- Rolls along a pen wall and keeps a washing robot in the middle of its aisle.
- Turns on a fixed upright stainless bush: 15.8 mm diameter, 40.9 mm between a 26 mm flange below and a 36 mm washer above.
- The flat bar that carries the bush ends 18 mm beyond the bush's axis, toward the wall, and must never touch the wall.
- Radial load up to 800 N, when the tyres scrub sideways; travel is 0.3 m/s.
- Walls are concrete or plastic panel, with joints and steps of a few millimetres.
- Always wet, with grit, manure and detergent; no greasing.
- Room: up to 130 mm across.
- 240 a year.

No grease and constant water rule out a plain steel roller on a steel bush, and a ball bearing would need seals against grit. PA6 runs on the bush directly: 800 N over 15.8 × 40 mm is 1.3 MPa, at only about 0.05 m/s in the bore. It also takes knocks at panel joints.

The diameter is 100 mm, so the rim stands 32 mm beyond the bar's end and climbs small steps easily. The rim is 36 mm wide with 3 mm chamfers. The hub is 40 mm long and stands 4 mm proud, so that the washer meets the hub alone.

Wet polyamide swells, by up to about 2 per cent; the hub therefore leaves 0.9 mm between flange and washer, and the 16 mm bore has 0.2 mm of play. A ring recess 14 mm deep saves about 50 g; it opens upward and holds a little water, which I accept. At 240 a year it is turned from rod, without a mould.

The model, in FreeCAD:

```python
"""Guide roller."""

import FreeCAD as App
import Part
from FreeCAD import Vector

ROLLER_D = 100
ROLLER_W = 36
ROLLER_HUB = 40
BUSH_D = 16


def turned(profile):
    """A half section (diameter, z) or (diameter, z, chamfer), revolved about z."""
    points, corners = [Vector(p[0] / 2, 0, p[1]) for p in profile], []
    for k, (p, at) in enumerate(zip(profile, points)):
        if len(p) > 2:
            for s in (-1, 1):
                along = points[(k + s) % len(points)] - at
                corners.append(at + along.normalize() * p[2])
        else:
            corners.append(at)
    face = Part.Face(Part.makePolygon(corners + [corners[0]]))
    return face.revolve(Vector(0, 0, 0), Vector(0, 0, 1), 360)


ROLLER_RECESS = (46, 80, 14)

inner, outer, deep = ROLLER_RECESS
result = turned([
    (BUSH_D, 0, 0.5),
    (ROLLER_D, 0, 3),
    (ROLLER_D, ROLLER_W, 3),
    (outer, ROLLER_W),
    (outer, ROLLER_W - deep),
    (inner, ROLLER_W - deep),
    (inner, ROLLER_HUB, 1),
    (BUSH_D, ROLLER_HUB, 0.5),
])
Part.show(result)
```
